To slow an air cylinder near each end of its stroke, a sleeve on the piston enters a lip seal in the cap and meters the trapped air, stopping 10 kg from 1 m/s over 22 mm with no adjustment. With the piston's face as datum, the sleeve surrounds a steel core 19.96 mm across that steps down to 18 mm over the first 2.5 mm, and must be held by that step without being clamped. At the end of the stroke the seal's lip, 27.2 mm in free bore, lies 1.5 mm from the datum, and the floor of the cap's well, 32 mm across, at least 37.6 mm; 40,000 a year, greased, at -20 to 80 °C.

The air's way out must shrink as the load slows, so that one shape suits light and heavy loads. Grooves that change in depth cost nothing extra in a moulding, and acetal slides well on the seal's lip.

The sleeve is 27 mm long: 1.5 mm to the lip, 22 mm of sealed travel and a 3.5 mm taper down to 25 mm that finds the lip. Its 28 mm outside has 0.5° of draft, so the lip's squeeze grows from 0.2 to 0.4 mm on the way in.

Four grooves are rectangular and about 0.85 mm deep where the taper begins, and end as fine vees at the piston. The open area falls from about 7.4 to 0.6 mm². The stopping behaviour has to be tested.

A 2.3 mm inner lip lies in the 2.5 mm step, so it is caught with 0.2 mm of play. The 20.2 mm bore lets the sleeve centre itself in the seal. The mould parts at the base, off the sealing face.

The model, in FreeCAD:

```python
"""Cushion sleeve."""

import math
import FreeCAD as App
import Part
from FreeCAD import Vector

CUSHION_L = 22  # sealed travel
LIP_BELOW_BUFFER = 1.5
SLEEVE_D, SLEEVE_BORE, SLEEVE_DRAFT = 28, 20.2, 0.5
SLEEVE_TAPER_L, SLEEVE_TIP_D = 3.5, 25
SLEEVE_L = LIP_BELOW_BUFFER + CUSHION_L + SLEEVE_TAPER_L
STEP_D, STEP_L = 18, 2.5  # on the steel core: holds the sleeve's inner lip
SLEEVE_LIP = STEP_L - 0.2  # thinner than the step, so that the lip is never clamped
VENTS, VENT_W, VENT_DEPTH, VENT_SQUARE_FROM, VEE_DEPTH = 4, 2.4, 1, 11, 0.45


def tan(degrees):
    return math.tan(math.radians(degrees))


def polygon(points):
    """A closed wire through the points."""
    return Part.makePolygon(points + points[:1])


def half_section(outline):
    """The face to revolve about z."""
    return Part.Face(polygon([Vector(x, 0, z) for x, z in outline]))


full = SLEEVE_L - SLEEVE_TAPER_L
radius = lambda z: SLEEVE_D / 2 - z * tan(SLEEVE_DRAFT)

# square and deep at the tip, a fine vee at the piston
squares = []
for z, depth, width in ((VENT_SQUARE_FROM, VENT_DEPTH / 3, VENT_W * 0.6), (SLEEVE_L, VENT_DEPTH, VENT_W)):
    x = radius(z) - depth
    squares.append(polygon([Vector(x, -width / 2, z), Vector(x + 2 * VENT_DEPTH, -width / 2, z),
                            Vector(x + 2 * VENT_DEPTH, width / 2, z), Vector(x, width / 2, z)]))
vees = []
for z, depth in ((0, VEE_DEPTH), (SLEEVE_L, VENT_DEPTH * 0.9)):
    x = radius(z) - depth
    vees.append(polygon([Vector(x, 0, z), Vector(x + VENT_DEPTH, -0.7, z), Vector(x + VENT_DEPTH, 0.7, z)]))
vent = Part.makeLoft(squares, True).fuse(Part.makeLoft(vees, True))

origin, axis = Vector(0, 0, 0), Vector(0, 0, 1)
sleeve = half_section([(STEP_D / 2 + 0.2, 0), (radius(0), 0), (radius(full), full), (SLEEVE_TIP_D / 2, SLEEVE_L),
                       (SLEEVE_BORE / 2 + (SLEEVE_L - SLEEVE_LIP) * tan(SLEEVE_DRAFT), SLEEVE_L),
                       (SLEEVE_BORE / 2, SLEEVE_LIP), (STEP_D / 2 + 0.2, SLEEVE_LIP)]).revolve(origin, axis, 360)
sleeve = sleeve.rotated(origin, axis, 45)  # the seam falls in a vent
for i in range(VENTS):
    sleeve = sleeve.cut(vent.rotated(origin, axis, 45 + i * 360 / VENTS))

result = sleeve
Part.show(result)
```
